- This piece closes a clamp round a drone's landing leg, from the side away from the lamp.
- Leg: round tube, 28 mm. Its axis is the datum.
- Across the leg, a lamp bracket ends 0.5 mm short of the axis. It is 36 mm long, with screw holes 22 mm to either side of the axis.
- Two M5 × 30 cap screws, heads 8.5 mm across, enter from this side. They need at least 6 mm of thread in the lamp, whose back is 18 mm beyond the axis.
- The clamp must hold a 0.32 kg lamp through a landing shock of 10 g.
- It is exposed to stones, mud and fertiliser.
- Needed: 600 a year.

The screws' length decides where their heads sit. With 18 mm to the lamp and 6 mm of thread, the seats may be no more than 6 mm behind the axis. I put them at 5.5 mm.

The ears are 5 mm thick and begin 0.5 mm behind the axis. Together with the bracket's own 0.5 mm this leaves a 1 mm gap, so tightening always grips the tube.

Between the ears a half ring, 3 mm thick, follows the leg. At the seats' level it is 16.1 mm from the axis, and the screw heads start at 17.75 mm, so they sit flat.

It is a plain profile in 6061-T6, so it is extruded, sawn to 36 mm, drilled in a jig, tumbled and anodised.

The part in build123d (millimetres):

```python
"""Lamp strap."""

from collections import namedtuple
from functools import cache
from build123d import *

LEG_D = 28
LAMP_SADDLE_L = 36
LAMP_SCREWS = 44
ADD = Mode.ADD
CUT = Mode.SUBTRACT
PITCH = {3: 0.5, 4: 0.7, 5: 0.8, 6: 1, 8: 1.25, 12: 1.5, 36: 1.5}
CLEAR = {3: 3.4, 4: 4.5, 5: 5.5, 6: 6.6, 8: 8.4}
FLIP = Rot(180, 0, 0)


def sketch(outline, plane=Plane.XY):
    """A face from corners (u, v) or (u, v, radius)."""
    area = sum(a[0] * b[1] - b[0] * a[1] for a, b in zip(outline, [*outline[1:], outline[0]]))
    with BuildSketch() as face:
        Polygon(*[p[:2] for p in outline[::1 if area > 0 else -1]], align=None)
        for u, v, *radius in outline:
            if radius and radius[0]:
                fillet(face.vertices().sort_by_distance((u, v, 0))[0], radius[0])
    return plane * face.sketch


def oblong(width, length, radius=0, centre=(0, 0)):
    return [(centre[0] + i * width / 2, centre[1] + j * length / 2, radius) for i, j in ((-1, -1), (1, -1), (1, 1), (-1, 1))]


def prism(outline, start, end, plane=Plane.XY, taper=0, mode=ADD):
    """Extrudes corners or a sketch from start to end; a taper narrows it toward the end."""
    face = sketch(outline) if isinstance(outline, list) else outline
    face = plane.offset(start) * face
    if taper and end < start:
        return add(mirror(extrude(face, start - end, taper=taper, mode=Mode.PRIVATE), plane.offset(start), mode=Mode.PRIVATE), mode=mode)
    return extrude(face, abs(end - start), dir=plane.z_dir * (1 if end > start else -1), taper=taper, mode=mode)


Bore = namedtuple("Bore", "at d depth kind through", defaults=("drill", True))  # runs along -z of its place; kind: drill, tap, ream


def bores(holes):
    """Cuts holes; a blind thread has three more pitches of tap drill under it."""
    tools = []
    for hole in holes:
        tools.append(hole.at * Solid.make_cylinder(hole.d / 2, hole.depth + 2, Plane((0, 0, -hole.depth))))
        if hole.kind == "tap" and not hole.through:
            tools.append(hole.at * Solid.make_cylinder((hole.d - PITCH[hole.d]) / 2, 3 * PITCH[hole.d] + 1, Plane((0, 0, -hole.depth - 3 * PITCH[hole.d]))))
    add(tools, mode=CUT)


STRAP_GAP, STRAP_SEAT = 0.5, 5.5


def strap_section(d, span, edge=1):
    with BuildSketch() as section:
        Circle(d / 2 + 3)
        Rectangle(2 * span, 2 * span, align=(Align.CENTER, Align.MIN), mode=CUT)
        add(sketch(oblong(span + 10, STRAP_SEAT - STRAP_GAP, edge, (0, -(STRAP_SEAT + STRAP_GAP) / 2))))
        Circle(d / 2, mode=CUT)
        with Locations((0, -STRAP_GAP)):
            Rectangle(2 * span, 2 * span, align=(Align.CENTER, Align.MIN), mode=CUT)
    return section.sketch


def extruded(section, length, holes):
    """A length of a profile, along x."""
    with BuildPart() as piece:
        prism(section, -length / 2, length / 2, Plane.YZ)
        bores(holes)
    return piece.part


LAMP_SPOTS = [(0, -LAMP_SCREWS / 2), (0, LAMP_SCREWS / 2)]


def strap_holes(spots):
    return [Bore(Pos(x, y, -STRAP_SEAT) * FLIP, CLEAR[5], 6) for x, y in spots]


@cache
def make_lamp_strap():
    return extruded(strap_section(LEG_D, LAMP_SCREWS), LAMP_SADDLE_L, strap_holes(LAMP_SPOTS))


result = make_lamp_strap()
```
